- Closes the front of a tubular arm, holds the far end of the drive screw in it, and stops the carriage that the screw moves.
- Datum: the tube's front end, on the upper face of its floor, at mid-width. The bore is 16 wide and 36 high, as extruded.
- Screw axis 23 mm above the floor. Its bearing, 9 mm outside and 4 wide, has its rear face 11.9 mm behind the datum. A nut, 6.4 mm over its corners, sits in front of the bearing, and the tip ends 4.3 mm behind the datum.
- The carriage must stop 14.5 mm behind the datum.
- Thrust and stop load: 16 N, both ways.
- Two M2.5 screws come up through the floor, 9 mm apart, 8.25 mm behind the datum.
- Acid vapour; 800 a year.

The raw bore of the tube is no reference, so the cap locates on the floor alone. It is 15.4 mm wide and 35.4 mm high, which clears the sides by 0.3 mm and the roof by 0.6 mm. PVDF, milled from bar, softens the carriage's touch and stands the vapour. Acetal would soften it too, but mineral acids such as nitric and hydrochloric attack it.

The bearing presses into an 8.95 mm seat. In front of it a 7.6 mm hole leaves a shoulder for the outer ring and room for the nut, and ends 1.7 mm short of the cap's front. Thrust the other way goes to a washer under an M3 screw, 8.2 mm below the axis, whose edge overlaps the ring.

That screw and washer stand 2.45 mm high. They sit in a well 2.6 mm deep, so the carriage meets the cap's flat rear face and never the screw.

The body is 12.5 mm long and stays 2 mm inside the tube's end. Its front edges are chamfered 0.8 mm.

The part in CadQuery (millimetres):

```python
"""Arm cap, milled from PVDF bar. The brief's datum lies at x = 9, y = -267, z = 322; the front is toward -y, and z points up."""

import math
import cadquery as cq

Y_TRAVEL = 222
OVERRUN = 1  # from the end of travel to the stop, the cap's rear face
PITCH = {2: 0.4, 2.5: 0.45, 3: 0.5, 4: 0.7, 5: 0.8, 6: 1}
LEAD_IN = 0.4
DRILL_POINT = 140
ARM_X, ARM_Z, ARM_W, ARM_H, ARM_WALL, ARM_END = 9, 340, 20, 40, 2, -267
Y_SCREW_Z = 345
BORE_W, BORE_H = ARM_W - 2 * ARM_WALL, ARM_H - 2 * ARM_WALL
CAP_PLAY = 0.6
TANG_Z = ARM_Z - BORE_H / 2
PROBE_HOME = -24
HOLDER_W = 11
SLIDE_TOP = TANG_Z + BORE_H - CAP_PLAY
CAP_FACE, CAP_RECESS, CAP_SCREW_SPAN = PROBE_HOME - Y_TRAVEL - HOLDER_W / 2 - OVERRUN, 2, 9
CAP_L, CAP_WELL_W, CAP_WELL, CAP_CHAMFER = CAP_FACE - ARM_END - CAP_RECESS, 10, 2.6, 0.8
Y_BEARING = (4, 9, 4)
Y_KEEPER_Z = Y_SCREW_Z - 8.2
Y_SHOULDER = CAP_FACE - CAP_WELL
Y_TIP_L = 7.6


def tapped(d, depth):
    """A cutter for a blind tapped hole, from its mouth at the origin up along z."""
    r, mouth, core = d / 2, (d + LEAD_IN) / 2, (d - PITCH[d]) / 2
    drilled = depth + 2 * PITCH[d]
    point = core / math.tan(math.radians(DRILL_POINT / 2))
    wall = [
        (0, 0),
        (mouth, 0),
        (r, mouth - r),
        (r, depth),
        (core, depth),
        (core, drilled),
        (0, drilled + point),
    ]
    return cq.Workplane("XZ").polyline(wall).close().revolve(360, (0, 0), (0, 1))


def bore(d, depth):
    """A cutter for the bearing's bore, from the shoulder toward the front."""
    return cq.Workplane("XZ", origin=(ARM_X, Y_SHOULDER, Y_SCREW_Z)).circle(d / 2).extrude(depth)


CAP_SCREWS = [(ARM_X + s * CAP_SCREW_SPAN / 2, CAP_FACE - CAP_L / 2) for s in (-1, 1)]


def cap_well():
    """Sinks the bearing's keeper below the face that stops the carriage."""
    return (
        cq.Workplane("XZ", origin=(ARM_X, CAP_FACE, (Y_SCREW_Z + Y_KEEPER_Z) / 2))
        .slot2D(Y_SCREW_Z - Y_KEEPER_Z + CAP_WELL_W, CAP_WELL_W, 90)
        .extrude(CAP_WELL)
    )


def make_arm_cap():
    cap = (
        cq.Workplane("XZ", origin=(ARM_X, CAP_FACE, (TANG_Z + SLIDE_TOP) / 2))
        .rect(BORE_W - CAP_PLAY, SLIDE_TOP - TANG_Z)
        .extrude(CAP_L)
        .edges("|Y")
        .fillet(1)
        .faces("<Y")
        .edges()
        .chamfer(CAP_CHAMFER)
        .cut(cap_well())
        .cut(bore(Y_BEARING[1] - 1.4, Y_TIP_L + 0.6))
        .cut(bore(Y_BEARING[1] - 0.05, Y_BEARING[2]))
    )
    keeper_hole = tapped(3, 6).rotate((0, 0, 0), (1, 0, 0), 90)
    cap = cap.cut(keeper_hole.translate((ARM_X, Y_SHOULDER, Y_KEEPER_Z)))
    for x, y in CAP_SCREWS:
        cap = cap.cut(tapped(2.5, 9).translate((x, y, TANG_Z)))
    return cap


result = make_arm_cap()
```
